Each plug of our surge protector needs a label with its type, voltage and surge rating, readable through a 47 mm slot in the box's cover while the plug is in service.

It goes on the plug's top face, which is 17.5 mm wide and arched along its length to a radius of 150 mm. Measured along the plug from its middle, the seat of a status window ends at -15 mm, and the rounded far end begins at +20.2 mm. The slot is centred on the same middle. The plug's roof can take a recess up to 0.3 mm deep, which will be cut to your outline.

Fingers rub over this face whenever a plug is changed, and the text must last as long as the plug. Expect air from -40 to 80 °C. Volume is 180,000 labels a year.

I use self-adhesive polyester film, because it takes print and stands 80 °C. At 180,000 a year it is cut on a steel-rule die.

The label is 30.4 x 15.4 mm. It runs from -12.4 to +18 mm, so it stops 2.6 mm short of the window's seat and 2.2 mm before the rounded end, and all of it shows in the slot. About 1 mm of the plug's face remains on each long side as a border for the recess.

The film is 0.15 mm thick and lies flush in a recess of the same depth, so fingers don't catch its edge. Over its length the arch rises only 30.4² / (8 x 150) = 0.8 mm, and film this thin follows that curve when it is rolled on. The corners have a radius of 1.5 mm, since square ones would be the first to lift.

The model, in build123d:

```python
"""Label, drawn in its place on the plug: x runs along the plug from its middle, and z up from its underside, 43.8 mm below the top of the arch."""

from build123d import *

CAP_Y = 8.75
CAP_H = 43.8
CROWN_R = 150
LABEL_X, LABEL_W, LABEL_T, LABEL_R = (-12.4, 18), 15.4, 0.15, 1.5

with BuildPart() as label:
    with BuildSketch(Plane.XZ), Locations((0, CAP_H - CROWN_R)):
        Circle(CROWN_R)
        Circle(CROWN_R - LABEL_T, mode=Mode.SUBTRACT)
    extrude(amount=CAP_Y, both=True)
    with BuildSketch(), Locations((sum(LABEL_X) / 2, 0)):
        RectangleRounded(LABEL_X[1] - LABEL_X[0], LABEL_W, LABEL_R)
    extrude(amount=2 * CAP_H, mode=Mode.INTERSECT)

result = label.part
```
